Outer half of a pool robot's handle leg. The inner half, an arch, takes the lifting load; yours closes it, houses a float and guides a release button.

x is measured from the robot's middle plane, h up the leg from the pivot's axis.
- Seam with the arch: x = 226 at h = 0, 235 at 98 to 138, 227 at 182, 208 at 215, 148 at 257, ending at a collar at x = 120. There the arch's side walls fill the corner between collar and seam with an 8 mm radius about x = 128, h = 270.5. The seam is 40 mm wide at the pivot, 45 at h = 182 and 56 from 215 up.
- The arch has 3.8 mm holes along x at h = 38 and 190; their outer faces lie at x = 222.5 and 214.5. They take 3.5 x 13 mm thread-forming screws, with the heads bearing at x = 220 and 212.
- Float: about 30 mm proud of the seam above h = 204.
- Button: 32 mm across, on the pivot's axis. Its snap fingers grip an edge at x = 228, and its skirt must stop at x = 234. The thumb works against a spring that bears on the arch, with 24 N at that stop.

Stay inside x = 275. Trapped air must escape. Sun and pool water; 20,000 a year.

With the lifting load in the arch, this is a cover, and a 2.4 mm wall of ASA will do. Screws, button and seam all face along x, so it is moulded and drawn that way.

The leg is shallow, 14 to 16 mm, up to about h = 180. Then it swells to between 30 and 36 mm to take the float. Its widest point is near x = 251.

The screws come from the arch's side, so their heads stay out of sight. They cut their threads in two 6.8 mm bosses that stand on the outer wall and meet the arch at x = 222.5 and 214.5.

At the pivot a round collar with a 32.5 mm bore guides the button. It ends at x = 228, where the snap fingers catch. Two ledges, 8 mm wide, stop the skirt at x = 234. The spring carries the thumb's 24 N into the arch, and only what the thumb presses beyond that can reach the shell.

A 7 mm hole in the crown, at h = 276, lets air out as the robot sinks. A 0.5 mm gap is left at the collar. It must stay open, for the room inside rises to about h = 292 there, and the air above the hole leaves by it.

The model, in CadQuery:

```python
"""Handle shell."""

import math
import cadquery as cq

WALL = 2.5
FINE_DRAFT = 0.6  # ribs, bosses and bores
SEAM = 0.5  # gap at the arch's collar; along the seam half of it is left
HANDLE = [(226, 0, 0, 40, 13, 14), (227, 20, -3, 40, 13, 14), (231, 55, -6, 41, 13, 15), (235, 98, -4, 42, 12, 16), (235, 138, 3, 43, 12, 16), (231, 168, 13, 44, 12, 16), (227, 182, 19, 45, 12, 16),
          (223, 193, 24, 52, 16, 31), (208, 215, 39, 56, 17, 36), (183, 238, 53, 56, 17, 35), (148, 257, 70, 56, 18, 32), (112, 265, 83, 56, 19, 30)]
HANDLE_WALL = 2.4
HANDLE_DRAFT = 4
COLLAR = [(85, 19, 249, 283), (92, 23, 247, 287), (103, 26, 246, 294.5), (120, 28, 244, 295)]  # x, half width, bottom, top
HANDLE_SCREWS = [(38, 220, 7.5), (190, 212, 11)]  # height, x under the head, and the well
WEB = [(120, 285), (152, 269), (184, 240), (200, 200)]
SEAM_CORNER_Z, SEAM_CORNER_R = 270.5, 8
HANDLE_VENT_Z = 276
HANDLE_VENT_D = 7
CAP_D = 32
CAP_SKIRT = 4
CAP_GRIP = 13
CAP_TRAVEL = 3
PX = (1, 0, 0)
NX = (-1, 0, 0)
PY = (0, 1, 0)
BOTH = (1, -1)
FAR = 400


def tan(degrees):
    return math.tan(math.radians(degrees))


def polar(r, degrees):
    return r * math.cos(math.radians(degrees)), r * math.sin(math.radians(degrees))


def rod(at, way, d, long, draft):
    """A boss, pin or hole that starts at a point and narrows by its draft."""
    return cq.Workplane(obj=cq.Solid.makeCone(d / 2, d / 2 - long * tan(draft), long, cq.Vector(*at), cq.Vector(*way)))


def corner(half, high, crown, r, lean):
    """Where a crowned top runs into a leaning flank through a radius: the radius's start, middle and end."""
    z = high - r
    for _ in range(8):
        x = half - z * tan(lean) - r * math.hypot(1, tan(lean))
        z = high - crown + math.sqrt((crown - r) ** 2 - x * x)
    top = math.degrees(math.acos(x / (crown - r)))
    return [(x + u, z + v) for u, v in (polar(r, a) for a in (lean, (lean + top) / 2, top))]


def between(rows, count):
    """Rows at even steps on curves that pass through the given rows and never overshoot them."""
    steps = [math.dist(a, b) for a, b in zip(rows, rows[1:])]
    rates = [[(v - u) / h for u, v in zip(a, b)] for a, b, h in zip(rows, rows[1:], steps)]
    slopes = [rates[0], *([2 * p * q / (p + q) if p * q > 0 else 0 for p, q in zip(a, b)] for a, b in zip(rates, rates[1:])), rates[-1]]
    out = []
    for i in range(count):
        s, k = i * sum(steps) / (count - 1), 0
        while k < len(steps) - 1 and s > steps[k]:
            s, k = s - steps[k], k + 1
        t, h = s / steps[k], steps[k]
        out.append([(1 + 2 * t) * (1 - t) ** 2 * a + t * (1 - t) ** 2 * h * p + t * t * (3 - 2 * t) * b + t * t * (t - 1) * h * q for a, b, p, q in zip(rows[k], rows[k + 1], slopes[k], slopes[k + 1])])
    return out


def pilot(d):
    """The core hole of a thread-forming screw."""
    return round(0.8 * d, 1)


def handle_rows(inset=0.0):
    """The stations of one leg, with its round end at the pivot."""
    x, _, _, wide, deep_in, deep_out = HANDLE[0]
    r = wide / 2 - inset
    rows = [(x, -r * math.sin(math.radians(a)), 0, 2 * r * math.cos(math.radians(a)), deep_in - inset, deep_out - inset) for a in (78, 65, 50, 35, 18)]
    for k, row in enumerate(HANDLE):
        a, b = HANDLE[max(k - 1, 0)], HANDLE[min(k + 1, len(HANDLE) - 1)]
        run = math.dist(a[:2], b[:2])
        rows.append((*row[:3], row[3] - 2 * inset, *(row[i] - inset * math.hypot(1, (b[i] - a[i]) / run) for i in (4, 5))))
    return between(rows, 40)


def handle_plane(x, h, slope):
    """The plane across the leg: up in it is outward."""
    u, v = polar(1, slope)
    return cq.Plane(origin=(x, 0, h), xDir=PY, normal=(v, 0, -u))


def handle_half(inset=0.0, past=0.0):
    """One leg's outer half; with an inset, the room in it, which runs past the seam."""
    sections = []
    base = SEAM / 4 - past
    for x, h, slope, wide, _, deep in handle_rows(inset):
        r = min(0.62 * (deep + inset) - inset, 0.36 * wide)
        a, b, c = corner(wide / 2, deep, 3 * wide, r, HANDLE_DRAFT)
        foot = wide / 2 - base * tan(HANDLE_DRAFT)
        section = (
            cq.Workplane(handle_plane(x, h, slope))
            .moveTo(foot, base)
            .lineTo(*a)
            .threePointArc(b, c)
            .threePointArc((0, deep), (-c[0], c[1]))
            .threePointArc((-b[0], b[1]), (-a[0], a[1]))
            .lineTo(-foot, base)
            .close()
        )
        sections.append(section.val())
    return cq.Workplane(obj=cq.Solid.makeLoft(sections))


def seam_corner(grow=0.0):
    """The radius between the collar's face and the seam, right across the leg."""
    x, r = COLLAR[-1][0], SEAM_CORNER_R
    block = (
        cq.Workplane("XZ")
        .moveTo(x - 1, SEAM_CORNER_Z - r - 1.5)
        .rect(r + 1, r + 1.5, centered=False)
        .extrude(FAR, both=True)
    )
    return block.cut(cq.Workplane("XZ").moveTo(x + r - 0.1, SEAM_CORNER_Z).circle(r - grow).extrude(FAR, both=True))


CAP_X = HANDLE[0][0] + HANDLE[0][5] + 1
CAP_STOP_X = CAP_X - CAP_SKIRT - CAP_TRAVEL

end, bore = COLLAR[-1][0] + SEAM, CAP_D + 0.5

bosses = rod((CAP_X - CAP_GRIP, 0, 0), PX, bore + 4.5, CAP_GRIP, -FINE_DRAFT)
for h, x, _ in HANDLE_SCREWS:
    bosses = bosses.union(rod((x + WALL, 0, h), PX, 6.8, 50, -FINE_DRAFT))
bosses = bosses.intersect(handle_half(HANDLE_WALL / 2, 24))

# the button slides in it, down to two ledges
ledges = (
    cq.Workplane("XY")
    .pushPoints([(CAP_STOP_X - 1, s * (1.5 * CAP_D - 1.8) / 2) for s in BOTH])
    .box(2, CAP_D / 2 + 1.8, 8)
)
seat = (
    rod((CAP_STOP_X - 1, 0, 0), PX, bore, 12, -FINE_DRAFT)
    .union(rod((CAP_STOP_X - 1, 0, 0), NX, bore, 12, -FINE_DRAFT))
    .cut(ledges)
)

shell = (
    handle_half()
    .intersect(cq.Workplane("YZ", origin=(end, 0, 0)).rect(2 * FAR, 2 * FAR).extrude(FAR))
    .cut(handle_half(HANDLE_WALL, 2))
    .union(bosses)
    .cut(seat)
    .cut(seam_corner(SEAM))
    .cut(rod((WEB[1][0] + 15, 0, HANDLE_VENT_Z), PX, HANDLE_VENT_D, 50, FINE_DRAFT))  # air leaves by the hole in the crown
)
for (h, x, _), deep in zip(HANDLE_SCREWS, (18, 26)):
    shell = shell.cut(rod((x + WALL, 0, h), PX, pilot(3.5) + 0.1, deep, FINE_DRAFT))

result = shell
```
